One shaft carries everything that turns in a servo motor. Positions are from the mounting face, positive toward the driven machine.
- Output end 24 k6, from 0 to 50, plain, with an M8 centre hole.
- Lip seal for 30 mm, -4 to -11.
- Locating ball bearing 30 x 16, -15 to -31; floating bearing 25 x 15, -246 to -261; k5 seats, each inner ring held both ways.
- Rotor core -58 to -198, bore 36.18, on two opposite keys 10 x 8 x 140; a pressed disc, bore 36 x 6, at each end.
- Sensor hub, bore 15, -274 to -323, with a set screw at -318.5 on top.
- Encoder coupling, bore 10, -359.5 to -368.5.
- 25 Nm peak at 2,000 rpm; 1,000 N across at +25; 300 N along the axis.
- 3,000 a year.

Every seat is round and on one axis, so the shaft is turned from both ends in C45, then ground at its fits. C45 also lets the seal track be hardened. Both jobs need a centre at each end. The M8 hole has a 60 degree cone at its mouth; the tail has a centre hole DIN 332 A 2 x 4.25, without which that end would have nothing to run on. Round its mouth 2.4 mm of steel are left inside the chamfer, and at least 3.1 mm where the coupling clamps.

The thickest point is a 42 mm collar at -204. Discs and core slide on from the front and stop there; the diameters fall away from it in both directions, so no part has to cross a tighter seat. The core seat is 36.08 mm, which gives the discs 0.08 mm of interference.

The bearings stop on shoulders of 35.5 and 31 mm, and circlip grooves hold their other sides. Two opposite keyways, 5 mm deep, keep the shaft in balance.

The side load's 25 Nm at the root of the 24 mm end bends with 18 MPa and peak torque twists with 9 MPa, about 24 MPa combined. A 1 mm radius eases that step. The front circlip groove is the sharper notch: there 40 Nm bends the 28.6 mm left with 17 MPa, 20 MPa with the torque. Even a notch factor of 4 makes that only about 80 MPa, and C45 bears some 250 MPa in reversed bending. A flat 0.5 mm deep takes the hub's set screw, so that its burr cannot jam the hub.

CAD program (build123d, mm):

```python
"""Shaft, built about Z: the mounting face is z = 0, the output end points to +Z and the top of the motor to +Y."""

import math
from functools import cache
from build123d import *

TAP_DRILL = {2.5: 2.05, 3: 2.5, 4: 3.3, 5: 4.2, 6: 5.0, 8: 6.8, 16: 14.5}
DRILL_POINT = 140
LEAD = 0.5  # lead-in chamfer
FLANGE_T = 18
FRONT_BEARING, FRONT_BEARING_X = (30, 62, 16), -15  # 6206, locating
REAR_BEARING = (25, 52, 15)  # 6205, floating
FRONT_CLIP, REAR_CLIP = (28.6, 1.5, 3.5), (23.9, 1.2, 3)  # DIN 471: groove, thickness, width
RETAINER_X = FRONT_BEARING_X - FRONT_BEARING[2]
HOUSING_L = 228
HOUSING_X = -FLANGE_T - HOUSING_L
STACK_L = 140
STACK_X = -198
CORE_BORE = 36
DISC_PRESS = 0.08
KEY_W = 10
KEY_H = 8
KEY_L = 140
KEYWAY_DEPTH = 5
KEY_ANGLES = (90, 270)  # two keys, which balance each other
DISC_T = 6
END_D, END_L, END_CHAMFER = 24, 50, 1.5
CENTRE_TAP, CENTRE_MOUTH, CENTRE_BORE, CENTRE_BORE_L = (8, 19, 25), 12.2, 8.4, 6
CENTRE_CONE_L = (CENTRE_MOUTH - CENTRE_BORE) / 2 / math.tan(math.radians(30))
TAIL_CENTRE_MOUTH, TAIL_CENTRE_BORE, TAIL_CENTRE_L = 4.25, 2, 3.7  # DIN 332 A 2 x 4.25, to turn and grind between centres
TAIL_CENTRE_CONE_L = (TAIL_CENTRE_MOUTH - TAIL_CENTRE_BORE) / 2 / math.tan(math.radians(30))
JOURNAL_PRESS = 0.01  # over nominal: k5 at the bearings, k6 at the end
SHOULDER_D, COLLAR_D, COLLAR_L, REAR_SHOULDER_D = 35.5, 42, 6, 31
NECK_D, HUB_SEAT_D, TAIL_D = 20, 15, 10
NECK_X, HUB_X, TAIL_X, SHAFT_END_X = -265, -274, -330, -368
FLAT_X, FLAT_L, FLAT_DEPTH = -318.5, 8, 0.5


def polar(radius, angle):
    return radius * math.cos(math.radians(angle)), radius * math.sin(math.radians(angle))


def outline(points, plane=Plane.XY):
    """A closed sketch through corners (x, y); a third number rounds that corner."""
    if sum(a[0] * b[1] - a[1] * b[0] for a, b in zip(points, [*points[1:], points[0]])) < 0:
        points = points[::-1]
    with BuildSketch(plane) as sketch:
        Polygon(*[point[:2] for point in points], align=None)
        for radius in sorted({point[2] for point in points if len(point) > 2}):
            corners = [Vector(point[:2]) for point in points if point[2:] == (radius,)]
            fillet([v for v in sketch.vertices() if any((Vector(v) - c).length < 1e-5 for c in corners)], radius)
    return sketch.sketch


def half_section(points):
    """Corners (radius, z) of a round piece, to revolve about Z."""
    return outline(points, Plane.XZ)


def ring_section(bore, outside, z0, z1, edge=0):
    a, b = bore / 2, outside / 2
    if not edge:
        return half_section([(a, z0), (b, z0), (b, z1), (a, z1)])
    return half_section([(a + edge, z0), (b - edge, z0), (b, z0 + edge), (b, z1 - edge), (b - edge, z1), (a + edge, z1), (a, z1 - edge), (a, z0 + edge)])


def radial(angle, radius, z):
    """The plane that looks outward at this place on a round piece; its x runs along the axis."""
    return Plane((*polar(radius, angle), z), x_dir=(0, 0, 1), z_dir=(*polar(1, angle), 0))


def point_length(diameter):
    return diameter / 2 / math.tan(math.radians(DRILL_POINT / 2))


@cache
def drilled(diameter, depth):
    """What a drill takes away below z = 0."""
    with BuildPart() as cutter:
        revolve(half_section([(0, 0), (diameter / 2, 0), (diameter / 2, -depth), (0, -depth - point_length(diameter))]), Axis.Z)
    return cutter.part


@cache
def tapped(thread, depth, drill_depth):
    """A blind tapped hole below z = 0, with the thread at its major diameter."""
    with BuildPart() as cutter:
        add(drilled(TAP_DRILL[thread], drill_depth))
        Cylinder(thread / 2, depth, align=HANGING)
    return cutter.part


STANDING, HANGING = (Align.CENTER, Align.CENTER, Align.MIN), (Align.CENTER, Align.CENTER, Align.MAX)
CORE_SEAT_R = (CORE_BORE + DISC_PRESS) / 2
END_R, FRONT_JOURNAL_R, REAR_JOURNAL_R = [(d + JOURNAL_PRESS) / 2 for d in (END_D, FRONT_BEARING[0], REAR_BEARING[0])]
COLLAR_X = STACK_X - DISC_T
REAR_CLIP_X = HOUSING_X - REAR_BEARING[2]
SHAFT_FRONT = [(END_R - END_CHAMFER, END_L), (END_R, END_L - END_CHAMFER), (END_R, 0, 1), (FRONT_JOURNAL_R - 1, 0), (FRONT_JOURNAL_R, -2.5),
               (FRONT_JOURNAL_R, RETAINER_X), (SHOULDER_D / 2 - 0.3, RETAINER_X), (SHOULDER_D / 2, RETAINER_X - 0.3), (SHOULDER_D / 2, STACK_X + STACK_L + DISC_T + 3),
               (CORE_SEAT_R, STACK_X + STACK_L + DISC_T + 1), (CORE_SEAT_R, COLLAR_X), (COLLAR_D / 2 - LEAD, COLLAR_X), (COLLAR_D / 2, COLLAR_X - LEAD)]
SHAFT_REAR = [(TAIL_D / 2 - LEAD, SHAFT_END_X), (TAIL_D / 2, SHAFT_END_X + LEAD), (TAIL_D / 2, TAIL_X, 1), (HUB_SEAT_D / 2 - LEAD, TAIL_X), (HUB_SEAT_D / 2 - 0.015, TAIL_X + 1),
              (HUB_SEAT_D / 2 - 0.015, HUB_X), (NECK_D / 2 - 0.3, HUB_X), (NECK_D / 2, HUB_X + 0.3), (NECK_D / 2, NECK_X, 1), (REAR_JOURNAL_R - LEAD, NECK_X), (REAR_JOURNAL_R, NECK_X + 1),
              (REAR_JOURNAL_R, HOUSING_X), (REAR_SHOULDER_D / 2 - 0.3, HOUSING_X), (REAR_SHOULDER_D / 2, HOUSING_X + 0.3), (REAR_SHOULDER_D / 2, COLLAR_X - COLLAR_L, 2),
              (COLLAR_D / 2 - LEAD, COLLAR_X - COLLAR_L), (COLLAR_D / 2, COLLAR_X - COLLAR_L + LEAD)]
KEY_PLANES = [radial(angle, CORE_BORE / 2 - KEYWAY_DEPTH, STACK_X + STACK_L / 2) for angle in KEY_ANGLES]
CLIP_GROOVES = [(FRONT_CLIP[0], FRONT_BEARING_X, FRONT_BEARING_X + FRONT_CLIP[1] + 0.1), (REAR_CLIP[0], REAR_CLIP_X - REAR_CLIP[1] - 0.1, REAR_CLIP_X)]

with BuildPart() as shaft:
    revolve(half_section([(0, END_L), *SHAFT_FRONT, *SHAFT_REAR[::-1], (0, SHAFT_END_X)]), Axis.Z)
    for groove_d, z0, z1 in CLIP_GROOVES:
        revolve(ring_section(groove_d, FRONT_BEARING[0] + 1, z0, z1), Axis.Z, mode=Mode.SUBTRACT)
    with Locations((0, 0, END_L)):
        add(tapped(*CENTRE_TAP), mode=Mode.SUBTRACT)
        add(drilled(CENTRE_BORE, CENTRE_BORE_L), mode=Mode.SUBTRACT)
        Cone(CENTRE_BORE / 2, CENTRE_MOUTH / 2, CENTRE_CONE_L, align=HANGING, mode=Mode.SUBTRACT)
    with Locations(Location((0, 0, SHAFT_END_X), (180, 0, 0))):
        add(drilled(TAIL_CENTRE_BORE, TAIL_CENTRE_L), mode=Mode.SUBTRACT)
        Cone(TAIL_CENTRE_BORE / 2, TAIL_CENTRE_MOUTH / 2, TAIL_CENTRE_CONE_L, align=HANGING, mode=Mode.SUBTRACT)
    with Locations(radial(90, HUB_SEAT_D / 2 - FLAT_DEPTH, FLAT_X)):
        Box(FLAT_L, HUB_SEAT_D, 2, align=STANDING, mode=Mode.SUBTRACT)
    for plane in KEY_PLANES:
        with BuildSketch(plane):
            SlotOverall(KEY_L, KEY_W)
        extrude(amount=KEY_H, mode=Mode.SUBTRACT)

result = shaft.part
```
